Rear cover for the battery and electronics on an exoskeleton's back; 60 a year, white, wiped daily. Datum: X right, Y up from the hips, Z rearward from the joint with the base.

- Base rim at Z 0: 339 wide, Y 153 to 522. Tapping screws at (±159.5, 215), (±156, 385), (±100, 513).
- Metal back plate, rear face Z 16: M4 at X ±150, Y 340 and 447. It runs out through the lower rim, X ±57.
- Two handles, M6, splayed 33°: feet 38 × 36 at (±147.5, 288, 84) and Ø24.8 at (±143.5, 470, 77). Pull: 300 N rearward, on a bar that stands 45 off the lower feet and 43 off the upper ones.
- Battery 190 × 70, centre Y 252, to Z 85; removed rearward through a door X ±114, Y 192 to 305, seated at Z 102, M3 at (±105, 250).
- Board and cables at Y 314 to 428, to Z 96; they need air.
- Ø16 panel parts: stop button at Y 497, Z 73, facing 45° up; one each side at Y 232; two underneath at X ±124.
- Side data ports, 34 × 18, at Y 287; rear lamp at Y 440.

So many seats facing different ways would need slides in a mould. At 60 a year the shell is printed in PA12 powder, then filled and painted.

The skin is 114 deep and 2.4 mm thick, up to 3.1 where it rounds off toward the rear. It is thickened only where something is fixed: 5 mm at the panel parts, with flat seats for their nuts, and 10 mm under the handles' feet.

Each foot has a Ø10.4 hole for a metal spacer as long as the boss, so the M6 screw clamps metal and the nylon does not creep. A rearward pull comes 33° aslant, so it also tips the foot about its edge. If one upper foot took all 300 N, its screw would pull with 300 × cos 33° + 300 × sin 33° × 43 / 12.4 = 820 N, and an Ø18 washer would press on the nylon with 820 / 170 = 4.8 MPa, about a tenth of PA12's strength.

The seats are flat and the skin is round, so one side of each seat is sunk below the skin. A boss that ended at its seat would leave a gap there, about 3 mm at the lower feet and 2 mm at the upper ones, that opens into the shell: water could enter, and at the lower feet the pull tips the foot onto that edge, which nothing would hold. So a rim round the sunk side, 3 mm thick and up to 5 mm high, joins boss and skin. It ends within the skin and adds nothing outside. The other side of each lower boss stands proud of the skin, and under its edge a crevice about 3 mm wide and 4 mm deep is open to the outside: fill it before painting, or dirt will lodge where the cloth cannot reach.

Four lugs with M4 inserts rest on the back plate and pass the pull into metal. M3 inserts hold the door, which is unscrewed often. Five slots of 24 × 3.2 on each side let air past the board. A shallow groove carries the door's outline upward.

The model, in build123d:

```python
"""Backpack shell."""

import math
from functools import cache
from build123d import *

TAPPER_PILOT = 2.3
INSERT_D = {3: 4, 4: 5}
PRINT_PLAY = 0.4  # on the diameter of a sintered hole
PACK_WALL = 2.4
PACK_TAPER = 7
PACK_LEVELS = [(0, 169.5, 153, 522, 52), (18, 169.3, 153.2, 521.4, 52), (35, 168.4, 154, 519, 51), (51, 166.2, 156, 513.5, 49), (65, 162.2, 159, 505, 47),
               (77, 156.8, 163, 493, 44), (87, 150, 168, 478, 40), (95, 142.2, 174, 459, 36), (102, 133.2, 182, 434, 32),
               (107, 123.7, 191, 405, 28), (110.5, 114, 201, 375, 24), (112.8, 104, 211, 346, 20), (114, 94, 222, 318, 16)]  # Z, half width, bottom, top, corner
PACK_SCREWS = [(s * x, y) for s in (-1, 1) for x, y in ((159.5, 215), (156, 385), (100, 513))]
EAR_AT = (340, 447)
SHELL_SCREWS = [(x, y) for x in (-150, 150) for y in EAR_AT]
SPINE_Z = 11
SPINE_T = 5
SPINE_HALF = 57
PANEL_HALF, DOOR_Y = 114, (192, 305)
DOOR_SCREWS = [(-105, 250), (105, 250)]  # abreast of the battery's middle
HANDLE_FEET, HANDLE_SPLAY = ((147.5, 288, 84), (143.5, 470, 77)), 33
STOP_AT, STOP_TILT = (497, 73), 45
LAMP_AT, LAMP_TILT = (440, 100), 17
SIDE_Z, LOUVRE_Y, PORT_Y, BUTTON_Y, SOCKET_X = 27, 409, 287, 232, 124
ADD = Mode.ADD
CUT = Mode.SUBTRACT


def sin(angle):
    return math.sin(math.radians(angle))


def cos(angle):
    return math.cos(math.radians(angle))


def spin(profile, at=Plane.XY):
    """A solid of revolution about the plane's Z, from (radius, z) corners."""
    return at * Solid.revolve(Face(Wire.make_polygon([(r, 0, z) for r, z in profile])), 360, Axis.Z)


def posts(points, d, z0, z1, mode=ADD, at=Plane.XY):
    add([at * Pos(*p, min(z0, z1)) * Solid.make_cylinder(d / 2, abs(z1 - z0)) for p in points], mode=mode)


def prism(face, z0, z1, mode=ADD, at=Plane.XY):
    add([at * Pos(0, 0, z0) * Solid.extrude(f, (0, 0, z1 - z0)) for f in face.faces()], mode=mode)


def slab(x0, x1, y0, y1, z0, z1, r=0, mode=ADD, at=Plane.XY):
    prism(pane(x0, x1, y0, y1, r), z0, z1, mode, at)


def route(corners, closed=False):
    """Lines and tangent arcs past (x, y, radius) corners."""
    points, edges, arcs = [Vector(c[0], c[1]) for c in corners], [], []
    for k, (p, c) in enumerate(zip(points, corners)):
        r = c[2] if len(c) > 2 and (closed or 0 < k < len(points) - 1) else 0
        if not r:
            arcs.append((p, None, p))
            continue
        back, on = (points[k - 1] - p).normalized(), (points[(k + 1) % len(points)] - p).normalized()
        half = math.acos(back.dot(on)) / 2
        arcs.append((p + back * (r / math.tan(half)), p + (back + on).normalized() * (r / math.sin(half) - r), p + on * (r / math.tan(half))))
    for k, (start, middle, end) in enumerate(arcs):
        if middle is not None:
            edges.append(Edge.make_three_point_arc(start, middle, end))
        if (closed or k < len(arcs) - 1) and (end - arcs[(k + 1) % len(arcs)][0]).length > 1e-6:
            edges.append(Edge.make_line(end, arcs[(k + 1) % len(arcs)][0]))
    return edges


def upward(face):
    return face if face.normal_at().Z > 0 else -face


def outline(corners, r=0):
    """A flat face inside corners that are rounded by their own radius, or by r."""
    return upward(Face(Wire(route([c if len(c) > 2 else (*c, r) for c in corners], closed=True))))


def both_sides(corners):
    """The corners of the +X side, and their mirror images."""
    return [*corners, *[(-c[0], *c[1:]) for c in reversed(corners) if c[0]]]


def pane(x0, x1, y0, y1, r=0):
    return outline([(x0, y0), (x1, y0), (x1, y1), (x0, y1)], r)


def pack_body(levels, wall=0.0, hollow=False):
    depth, wires = abs(levels[-1][0]), []
    for z, half, y0, y1, r in levels:
        z = z * (1 - wall / depth) - (math.copysign(1, levels[-1][0]) if hollow and not z else 0)
        face = outline(both_sides([(half - wall, y0 + wall), (half - wall - PACK_TAPER * (y1 - y0) / 370, y1 - wall)]), r - wall)
        wires.append(Pos(0, 0, z) * face.outer_wire())
    return Solid.make_loft(wires)


def handle_plane(s):
    """X stands off from the shell, Y runs from the lower foot to the upper one."""
    low, high = (Vector(s * x, y, z) for x, y, z in HANDLE_FEET)
    along = (high - low).normalized()
    normal = Vector(s * sin(HANDLE_SPLAY), 0, cos(HANDLE_SPLAY)).cross(along).normalized()
    return Plane(low, x_dir=along.cross(normal), z_dir=normal)


def facing(place, tilt):
    """A plane on the backpack's middle line that looks rearward and up."""
    return Plane((0, *place), x_dir=(1, 0, 0), z_dir=(0, sin(tilt), cos(tilt)))


def pack_side(s, y):
    """A plane on the backpack's side, looking out."""
    return Plane((s * (PACK_LEVELS[0][1] - 1 - PACK_TAPER * (y - PACK_LEVELS[0][2]) / 370), y, SIDE_Z), x_dir=(0, 0, -s), z_dir=(s, 0, 0))


HANDLE_SPAN = math.dist(*HANDLE_FEET)
HANDLE_BOSS = 10
HANDLE_SPACER = 10
STOP_PLANE, LAMP_PLANE = facing(STOP_AT, STOP_TILT), facing(LAMP_AT, LAMP_TILT)
UNDERSIDE = Plane((0, PACK_LEVELS[0][2], SIDE_Z), x_dir=(1, 0, 0), z_dir=(0, -1, 0))
DOOR_SEAT, PANEL_T, SPINE_REAR = 102, 5, SPINE_Z + SPINE_T


def door_outline(grow):
    return outline(both_sides([(PANEL_HALF + grow, DOOR_Y[0] - grow, 26 + grow), (PANEL_HALF + grow, DOOR_Y[1] + grow, 1)]))


def panel_seats():
    """Flat seats for the parts that a nut holds in the shell: plane, diameter of the seat, hole."""
    sockets = [UNDERSIDE.shift_origin(UNDERSIDE.from_local_coords((s * SOCKET_X, 0, 0))) for s in (-1, 1)]
    return [(STOP_PLANE, 26, 16 + PRINT_PLAY), *[(pack_side(s, BUTTON_Y), 21, 16 + PRINT_PLAY) for s in (-1, 1)], *[(q, 22, 16 + PRINT_PLAY) for q in sockets]]


def handle_feet():
    """A plane under each foot of each handle, and the diameter of its recess."""
    planes = [Plane(q.origin, x_dir=q.y_dir, z_dir=q.x_dir) for q in (handle_plane(-1), handle_plane(1))]
    return [(q.shift_origin(q.from_local_coords((along, 0, 0))), size) for q in planes for along, size in ((0, 40), (HANDLE_SPAN, 26))]


def rim_bosses(z0, z1):
    for x, y in PACK_SCREWS:
        if abs(x) > 120:
            slab(x - math.copysign(5, x), x + math.copysign(7.3, x), y - 5, y + 5, z0, z1, 2)
        else:
            slab(x - 5, x + 5, y - 5, y + 7.3, z0, z1, 2)


@cache
def make_pack_shell():
    seam = outline(both_sides([(PANEL_HALF + 0.6, DOOR_Y[1], 0), (PANEL_HALF - 5.4, 484.6, 20)])) - outline(both_sides([(PANEL_HALF - 0.6, DOOR_Y[1] - 1, 0), (PANEL_HALF - 6.6, 483.4, 18.8)]))
    groove = Pos(0, 0, 50) * Solid.extrude(seam.face(), (0, 0, 80)) - pack_body(PACK_LEVELS, 0.7, hollow=True)
    inside, sleeve = pack_body(PACK_LEVELS, 1.2), (HANDLE_SPACER + PRINT_PLAY) / 2
    with BuildPart() as p:
        add(pack_body(PACK_LEVELS))
        add(pack_body(PACK_LEVELS, PACK_WALL, hollow=True), mode=CUT)
        with BuildPart():  # bosses and seats
            rim_bosses(0, 14)
            for points, z in ((DOOR_SCREWS, DOOR_SEAT - 7), (SHELL_SCREWS, SPINE_REAR)):
                for x, y in points:
                    lug = pane(x - math.copysign(6, x), math.copysign(180, x), y - 8, y + 8, 3)
                    add(Pos(0, 0, z) * Solid.extrude(lug, (0, 0, 20)) & inside)
            for plane, size in handle_feet():
                add(spin([(0, 0), (size / 2 + 2, 0), (size / 2 + 4, -8), (11, -HANDLE_BOSS), (0, -HANDLE_BOSS)], plane))
                add(spin([(0, -5), (size / 2 + 3, -5), (size / 2 + 3, 8), (0, 8)], plane) & inside)  # leaves a rim that joins a sunk seat to the skin
            for plane, d, _ in panel_seats():
                posts([(0, 0)], d + 5, -PANEL_T, 0, at=plane)
            for s in (-1, 1):
                slab(-13, 13, -21, 21, -4, 0, 3, at=pack_side(s, PORT_Y))
            slab(-5.5, 5.5, -14, 14, -6, -1, 2, at=LAMP_PLANE)
        with BuildPart(mode=CUT):  # openings
            prism(door_outline(0.5), DOOR_SEAT, 130)
            posts(DOOR_SCREWS, INSERT_D[3], DOOR_SEAT - 8, DOOR_SEAT)
            posts(SHELL_SCREWS, INSERT_D[4], SPINE_REAR, SPINE_REAR + 9.5)
            posts(PACK_SCREWS, TAPPER_PILOT, 0, 12)
            slab(-SPINE_HALF - 1, SPINE_HALF + 1, 140, 165, -1, SPINE_Z + SPINE_T + 0.5)
            for plane, size in handle_feet():
                add(spin([(0, 12), (size / 2, 12), (size / 2, 0), (sleeve, 0), (sleeve, -15), (0, -15)], plane))
            for plane, d, hole in panel_seats():
                add(spin([(0, 8), (d / 2, 8), (d / 2, 0), (hole / 2, 0), (hole / 2, -PANEL_T), (d / 2 + 1, -PANEL_T), (d / 2 + 1, -12), (0, -12)], plane))
            for s in (-1, 1):
                for k in range(-2, 3):
                    slab(-12, 12, 8 * k - 1.6, 8 * k + 1.6, -8, 2, 1.5, at=pack_side(s, LOUVRE_Y))
                slab(-9.3, 9.3, -17.3, 17.3, -6, 2, 1, at=pack_side(s, PORT_Y))
                slab(-10.8, 10.8, -18.8, 18.8, 0, 2, 2, at=pack_side(s, PORT_Y))
            slab(-2.8, 2.8, -11.3, 11.3, -1, 5, 2, at=LAMP_PLANE)
            slab(-1.8, 1.8, -9.8, 9.8, -8, 0, 1, at=LAMP_PLANE)
        add(groove, mode=CUT)
    return p.part


result = make_pack_shell()
```
